Rotor of a small direct-drive gimbal motor that turns a camera. The camera's lead passes through its middle. Heights are from the motor's mounting face.

- Two ball bearings 5 × 9 × 3, at 1.5 to 4.5 and 6.7 to 9.7.
- Magnet ring: steel, Ø26.2 outside, bore 24.2, from 4.8 to 11; to be carried and centred.
- The fixed coils reach up to 9.8.
- Driven part: lies on a face at 13, centred on Ø26.2, with three Ø1.8 holes at radius 6.
- The lead's plug, 2.8 mm across, must pass through a PTFE tube of 3.5 outside and 3.0 inside. The lead bends sharply at both ends.
- Torque 0.03 N m. In a hard landing the hanging camera bends the shaft with 0.5 N m.
- No play that would show in the picture.
- 3,000 a year.

Shaft and flange are one piece, because a joint between them would be one more source of run-out. Journal and ring spigot are turned in one chucking.

The journal is 4.98 mm, bonded into both inner rings to take out the play. The plug's tube needs a 3.4 mm bore, so 0.79 mm of wall is left. There 0.5 N m makes about 53 MPa. I choose 7075-T6, which has far more in hand for a crash than softer grades.

A small shoulder of radius 3.1 bears on the upper bearing's inner ring only. The disc starts at 10.2, which is 0.4 above the coils. Its first 0.8 mm is a spigot in the magnet ring; above that it fills the full Ø26.2 and ends at 13 as the driven part's seat. Three M1.6 threads go through its 2.8 mm.

The shaft ends flush with the lower bearing, at 1.5, and both mouths of the bore are eased, so that the lead has room to bend.

CAD program (CadQuery, mm):

```python
"""Gimbal flange."""

import cadquery as cq

GM_LENGTH = 13
GM_D = 26.2
GM_FLANGE_R = 6
GM_BORE = 3.4
GM_BEARING, GM_RECESS, GM_EASE = (5, 9, 3), 1.5, (0.3, 1)  # MR95; shaft and bearing end short of the base's face, so that the lead bends clear of them; the bore's eased mouths
GM_TUBE_TOP = 9.7
GM_RING = (4.8, 11)
GM_RING_BORE = 24.2

GM_JOURNAL = GM_BEARING[0] / 2 - 0.01  # it is bonded into both inner rings with retaining compound, under 5 N of preload
GIMBAL_FLANGE = [(GM_BORE / 2 + GM_EASE[0], GM_RECESS), (GM_JOURNAL - 0.25, GM_RECESS), (GM_JOURNAL, GM_RECESS + 0.25), (GM_JOURNAL, GM_TUBE_TOP), (3.1, GM_TUBE_TOP), (3.1, GM_RING[1] - 0.8),
                 (GM_RING_BORE / 2 - 0.02, GM_RING[1] - 0.8),
                 (GM_RING_BORE / 2 - 0.02, GM_RING[1]), (GM_D / 2, GM_RING[1]), (GM_D / 2, GM_LENGTH),
                 (GM_BORE / 2 + GM_EASE[1], GM_LENGTH), (GM_BORE / 2, GM_LENGTH - GM_EASE[1]), (GM_BORE / 2, GM_RECESS + GM_EASE[0])]

# with the hollow shaft
flange = cq.Workplane("XZ").polyline(GIMBAL_FLANGE).close().revolve(360, (0, 0, 0), (0, 1, 0))

holes = (
    cq.Workplane("XY", origin=(0, 0, GM_TUBE_TOP))
    .polarArray(GM_FLANGE_R, 30, 360, 3)
    .circle(1.6 / 2)  # M1.6
    .extrude(GM_LENGTH + 1 - GM_TUBE_TOP)
)

result = flange.cut(holes)
```
